A rotary table for 40 t workpieces slides 2 m at 12 m/min on two flat, ground cast-iron ways, and this part is the running surface between its saddle and one way, floating on an oil film of 0.03 mm. The way is 300 mm wide, the saddle's sole lies 10 mm above it and is 1,830 mm long, with 65 mm at one end taken by an oil block; oil at up to 40 bar arrives through two 7 mm holes in the sole, 595 mm to each side of its middle and 54 and 18 mm off the way's centreline. Half of a moving mass of about 53 t rests here, 260 kN, also when the pump is off, and 48 are needed a year.

The liner must float 260 kN and survive standing on the way without oil. I mill it from cast bronze and scrape the running faces, because bronze beds in well and doesn't seize on cast iron.

It is 1,690 x 260 x 9.97 mm, which leaves the film of 0.03 in the 10 mm gap. Each end has a pocket of 460 x 220 mm inside lands 20 wide. Counting half the lands, a pad works on 480 x 240 mm, so 130 kN needs 11.3 bar and leaves plenty of the 40 for off-centre loads. With the oil off, the lands carry 260 kN / 57,600 mm2 = 4.5 N/mm2.

The pockets are 3 mm deep, a hundred times the film, so pressure is even across them. Between them 690 mm is relieved over the full width: oil escapes there, and each pad keeps its own pressure against tilting.

A slot of 10 x 120 mm through each pocket meets either feed hole, so the strip fits either way round. Its plain back is bonded, and no screw breaks a land.

CAD program (build123d, mm):

```python
"""Saddle way liner."""

import math
from build123d import *

X, Y, Z = Vector(1, 0, 0), Vector(0, 1, 0), Vector(0, 0, 1)
ADD = Mode.ADD
CUT = Mode.SUBTRACT


def about(middle, size):
    return middle - size / 2, middle + size / 2


FILM, PAD, PAD_LAND, POCKET_DEPTH = 0.03, 10, 20, 3
WAY_PAD = (500, 260, 120, PAD_LAND)
SADDLE_PADS = (-595, 595)


def block(x, y, z, mode=ADD, at=((0, 0, 0),)):
    """A box between the limits x, y and z, repeated at each place."""
    with Locations(*at), Locations((sum(x) / 2, sum(y) / 2, sum(z) / 2)):
        Box(*(abs(b - a) for a, b in (x, y, z)), mode=mode)


def outline(corners):
    """A face from corners (u, v) or (u, v, radius)."""
    points, edges, ends = [Vector(c[0], c[1]) for c in corners], [], []
    for k, (point, corner) in enumerate(zip(points, corners)):
        radius = corner[2] if len(corner) > 2 else 0
        back, on = (points[k - 1] - point).normalized(), (points[(k + 1) % len(points)] - point).normalized()
        half = math.radians(back.get_angle(on)) / 2
        reach = radius / math.tan(half)
        ends.append((point + back * reach, point + on * reach))
        if radius:
            edges.append(Edge.make_three_point_arc(ends[-1][0], point + (back + on).normalized() * (radius / math.sin(half) - radius), ends[-1][1]))
    edges += [Edge.make_line(ends[k - 1][1], ends[k][0]) for k in range(len(ends)) if (ends[k - 1][1] - ends[k][0]).length > 1e-6]
    return Face(Wire(edges))


def prisms(axis, sections, span, mode=ADD):
    """Outlines drawn out along an axis; their corners are (y, z), (x, z) or (x, y)."""
    plane, way = {"x": (Plane.YZ, X), "y": (Plane.XZ, Y), "z": (Plane.XY, Z)}[axis]
    extrude([Pos(way * min(span)) * (plane * outline(corners)) for corners in sections], abs(span[1] - span[0]), dir=way, mode=mode)


def prism(axis, corners, span, mode=ADD):
    prisms(axis, [corners], span, mode)


def rounded(u, v, radius):
    """Corners of a rectangle between the limits u and v."""
    return [(u[0], v[0], radius), (u[1], v[0], radius), (u[1], v[1], radius), (u[0], v[1], radius)]


def liner_pockets(pad, stations):
    """Outline and depth of each pocket, of its inlet, and of the gutters between the pads."""
    length, width, inlet, land = pad
    pockets = [(rounded(about(u, length - 2 * land), about(0, width - 2 * land), 12), POCKET_DEPTH) for u in stations]
    gutters = [(rounded((a + length / 2, b - length / 2), about(0, width + 30), 12), POCKET_DEPTH) for a, b in zip(stations, stations[1:])]
    return pockets + gutters + [(rounded(about(u, 10), about(0, inlet), 5), PAD) for u in stations]


pad = WAY_PAD
stations = SADDLE_PADS

with BuildPart() as strip:
    block((stations[0] - pad[0] / 2, stations[-1] + pad[0] / 2), about(0, pad[1]), (FILM, PAD))
    for corners, depth in liner_pockets(pad, stations):
        prism("z", corners, (0, depth), CUT)

result = strip.part
```
